A force-sensing post stands on a robot's deck, which is only 4 mm aluminium. Design the piece under the deck that joins the post's ball guide to the feet of its bracket, so that the deck doesn't flex between them.

From the post's axis, the guide's carriage has four M3 threads on a 28 mm square, 3.6 mm deep, on top of the deck. The bracket's feet, 3 mm thick, take six M4 screws from above at x = -32, 0 and 32, y = ±51. All pass through the deck.

The guide brings down 680 N and tilts with up to 47 N m in any direction. A computer leaves 22 mm free under the deck, and support pillars stand at x = ±80, y = ±76. The place is dry, and we build 60 a year.

Stiffness is the task, and thickness is the cheapest way to it: 10 mm is about 15 times as stiff as the same width of 4 mm deck. I saw 116 mm lengths from 80 x 10 mm bar of 6061 aluminium, so only the holes need machining. The plate reaches just past both rows of bracket screws and stays inside the pillars.

At the weakest line, through two screw recesses, 67 mm of width remains. There 47 N m gives 47,000 / 1,117 mm³ = 42 MPa.

The six outer holes are threaded M4, so the bracket's screws clamp foot, deck and plate together without loose nuts. The four inner holes are 3.4 mm, with recesses 6.5 mm wide and 3 mm deep underneath. An M3 x 14 screw then passes 7 mm of plate and 4 mm of deck, and enters the carriage by 3 mm, short of the thread's end.

The part in CadQuery (millimetres):

```python
"""Stage plate. Ties the lower carriage to the post bracket's feet through the deck; z = 0 is its underside."""

import cadquery as cq

HAT_W = 84
HAT_SCREWS = [(x, s * (HAT_W / 2 + 9)) for s in (-1, 1) for x in (-32, 0, 32)]
CARRIAGE_PITCH = 28
STAGE_PLATE, STAGE_SINK = (80, 116, 10), (6.5, 3)  # under the deck
M3_HOLE = 3.4

plate = (
    cq.Workplane("XY")
    .box(*STAGE_PLATE, centered=(True, True, False))
    .faces("<Z")
    .workplane(origin=(0, 0, 0))
    .rarray(CARRIAGE_PITCH, CARRIAGE_PITCH, 2, 2)
    .cboreHole(M3_HOLE, *STAGE_SINK)
    .faces("<Z")
    .workplane(origin=(0, 0, 0))
    .pushPoints(HAT_SCREWS)
    .hole(4)
)

result = plate
```
